- The roof of a fork pocket on a welding positioner's base. The truck's tine lifts against its underside.
- It lies on two uprights, each 15 mm thick and 100 mm deep along the tine, centred 93 mm either side of the pocket's middle, and is welded to them.
- Tines are up to 150 mm wide.
- The machine weighs 750 kg and has four pockets. On an uneven lift two of them may carry it all, 3.7 kN each.
- Indoor use, painted; scraped by tines.
- Needed: 800 a year.

The roof is a beam on two supports with 171 mm clear between them. Taking the whole 3.7 kN at mid-span, a bar 100 mm wide and 15 mm thick sees 3,700 × 171/4 / (100 × 15²/6) = 42 MPa. That leaves plenty for a careless lift in S235.

Flat bar of 100 × 15 comes at the right width for the uprights, so the piece is only sawn to length and has its corners cut by 6 mm. It needs no holes, since it is welded.

At 284 mm long it stands 41.5 mm past each upright, which gives the outer weld a ledge to run under.

CAD program (CadQuery, mm):

```python
"""Stand top."""

import cadquery as cq

STAND_WIDTH = 100
STAND_T = 15
STAND_TOP_LENGTH, STAND_TOP_CORNER = 284, 6

result = (
    cq.Workplane("XY")
    .box(STAND_TOP_LENGTH, STAND_WIDTH, STAND_T, centered=(True, True, False))
    .edges("|Z")
    .chamfer(STAND_TOP_CORNER)
)
```
